We need a lid over the battery bay of a VTOL drone, opened by hand at every battery change. Sizes are in mm: x aft from the nose, y from the centre line, z up from the belly.

The pod's opening runs from x 70 to 436, with a flat seam at z 136. The lid carries on the pod's outside: top at z 161, 169 and 164 at x 80, 220 and 400, half width at the seam 59, 75 and 76. Ahead of the opening the pod's inner roof is no lower than z 140 from x 61 aft. The pod's inside at the seam is 59 from the centre at x 330 and 56 at x 395.

A turning latch 22 wide lies over the lid's back from x 406. Battery leads reach z 143 near the middle. Warm air must get out near the aft end. Suction at 150 km/h lifts the lid with about 27 N. Yearly need: 6,000.

The lid must be light, follow the pod's curve and open without tools. Moulded bead foam does this in one piece, and 6,000 a year pays for the mould. The skin is about 14 mm thick on top, which leaves the battery leads free.

The latch holds only the aft end, so the front end needs a hook. A tongue 30 mm wide and 8 thick reaches 9 mm under the pod's roof, with its top at z 139.5. If it takes half the suction, its shear is 13.5 N/240 mm² = 0.06 MPa. Bending governs, as the roof rises aft and the tongue bears at its tip, 9.3 mm from its root: 13.5 N x 9.3 mm/(30 x 8²/6 mm³) = 0.39 MPa. Bead foam of 50 g/l tears at roughly 0.6 MPa, so the tongue holds with a factor of only about 1.5, and lighter foam won't do. A thicker block behind the tongue ties it into the skin.

Two ribs, from x 330 to 395, hang 6 mm below the seam with their outer faces 56 from the centre. They meet the pod's inside at their aft ends and stop the lid sliding sideways. The ends have 0.3 mm of gap. A notch 16 long and 4 high in each side, at x 412, lets the air out.

The part in CadQuery (millimetres):

```python
"""Front hatch."""

import math
import cadquery as cq

DRAFT = 1.5
POD = [(0, 5, 75, 87, 2.2), (2, 16, 66, 100, 2.3), (7, 27, 57, 115, 2.4), (18, 40, 47, 131, 2.6), (40, 54, 33, 148, 2.8), (80, 66, 17, 161, 3), (140, 75, 6, 167, 3),
       (220, 82, 2, 169, 3), (310, 86, 0, 168, 3), (400, 86, 0, 164, 3), (510, 83, 2, 164, 3), (570, 75, 8, 155, 2.9), (640, 60, 20, 139, 2.7),
       (700, 44, 35, 122, 2.5), (740, 30, 48, 105, 2.2), (757, 21, 56, 96, 2), (763, 16, 60, 92, 2)]
POD_ROOM = [(16, 5, 76, 88, 2.2), (19, 17, 66, 102, 2.4), (27, 29, 57, 117, 2.6), (46, 42, 45, 135, 2.8), (84, 53, 30, 147, 3), (140, 61, 20, 153, 3), (220, 68, 16, 155, 3),
            (310, 72, 14, 154, 3), (400, 72, 14, 150, 3), (510, 69, 16, 150, 3), (570, 61, 22, 141, 2.9), (640, 46, 33, 124, 2.7), (690, 32, 46, 110, 2.5), (712, 24, 54, 101, 2.3)]
HATCH_Z, HATCH_GAP = 136, 0.3  # seams of the hatches
FRONT_HATCH = (70, 436)
HATCH_VENTS, VENT_LONG, VENT_HIGH = (412, 511), 16, 4
TONGUE_LONG, TONGUE_HALF = 9, 15


def block(x, y, z):
    """A box between the given ends."""
    middle = (sum(x) / 2, sum(y) / 2, sum(z) / 2)
    return cq.Workplane("XY", origin=middle).box(abs(x[1] - x[0]), abs(y[1] - y[0]), abs(z[1] - z[0]))


def even(rows, count, step):
    """Rows at even steps, on curves that pass through the given ones and never overshoot them."""
    steps = [step(a, b) for a, b in zip(rows, rows[1:])]
    rates = [[(v - u) / h for u, v in zip(a, b)] for a, b, h in zip(rows, rows[1:], steps)]
    slopes = [rates[0], *([2 * p * q / (p + q) if p * q > 0 else 0 for p, q in zip(a, b)] for a, b in zip(rates, rates[1:])), rates[-1]]
    out = []
    for i in range(count):
        s, k = i * sum(steps) / (count - 1), 0
        while k < len(steps) - 1 and s > steps[k]:
            s, k = s - steps[k], k + 1
        t, h = s / steps[k], steps[k]
        out.append([(1 + 2 * t) * (1 - t) ** 2 * a + t * (1 - t) ** 2 * h * p + t * t * (3 - 2 * t) * b + t * t * (t - 1) * h * q
                    for a, b, p, q in zip(rows[k], rows[k + 1], slopes[k], slopes[k + 1])])
    return out


def arch(centre, across, rise, n):
    """Half a rounded section, from centre + across over centre + rise to centre - across; it leans in by the draft."""
    lean = math.tan(math.radians(DRAFT)) * rise.Length / across.Length
    turns = [k * math.pi / 400 for k in range(401)]
    highs = [math.sin(t) ** (2 / n) if 0 < k < 400 else 0 for k, t in enumerate(turns)]
    fine = [centre + across * ((1 - lean * r) * math.copysign(abs(math.cos(t)) ** (2 / n), math.cos(t))) + rise * r for t, r in zip(turns, highs)]
    run = [0]
    for a, b in zip(fine, fine[1:]):
        run.append(run[-1] + (b - a).Length)
    points, i = [fine[0]], 0
    for k in range(1, 12):
        s = run[-1] * k / 12
        while run[i + 1] <= s:
            i += 1
        points.append(fine[i] + (fine[i + 1] - fine[i]) * ((s - run[i]) / (run[i + 1] - run[i])))
    points.append(fine[-1])
    tangents = [(rise * way - across * lean).normalized() * (run[-1] / 12) for way in (1, -1)]
    return cq.Edge.makeSpline(points, tangents=tangents, parameters=list(range(13)), scale=False)


def hull(rows, count):
    """A smooth body along x, parted on the centre plane."""
    wires = []
    for x, half, low, high, n in even(rows, count, lambda a, b: math.hypot(b[0] - a[0], max(abs(v - u) for u, v in zip(a[1:4], b[1:4])))):
        centre, across = cq.Vector(x, 0, (low + high) / 2), cq.Vector(0, 0, (high - low) / 2)
        wires.append(cq.Wire.assembleEdges([arch(centre, across, cq.Vector(0, y, 0), n) for y in (half, -half)]))
    return cq.Solid.makeLoft(wires)


ends = FRONT_HATCH
vent = HATCH_VENTS[0]
tongue_x = FRONT_HATCH[0]
tongue_z = 139.5
rib_x = (330, 395)
rib_y = 56

lid = (
    cq.Workplane(obj=hull(POD, 48))
    .intersect(block((ends[0] + HATCH_GAP, ends[1] - HATCH_GAP), (-100, 100), (HATCH_Z, 200)))
    .cut(cq.Workplane(obj=hull(POD_ROOM, 32)))
    .cut(block((vent - VENT_LONG / 2, vent + VENT_LONG / 2), (-100, 100), (HATCH_Z - 1, HATCH_Z + VENT_HIGH)))
    .union(block((tongue_x + HATCH_GAP, tongue_x + 16), (-TONGUE_HALF, TONGUE_HALF), (tongue_z - 8, tongue_z + 13)))
    .union(block((tongue_x - TONGUE_LONG, tongue_x + 2), (-TONGUE_HALF, TONGUE_HALF), (tongue_z - 8, tongue_z)))
)
for side in (-1, 1):  # locating ribs
    lid = lid.union(block(rib_x, (side * (rib_y - 8), side * rib_y), (HATCH_Z - 6, HATCH_Z + 12)))

result = lid
```
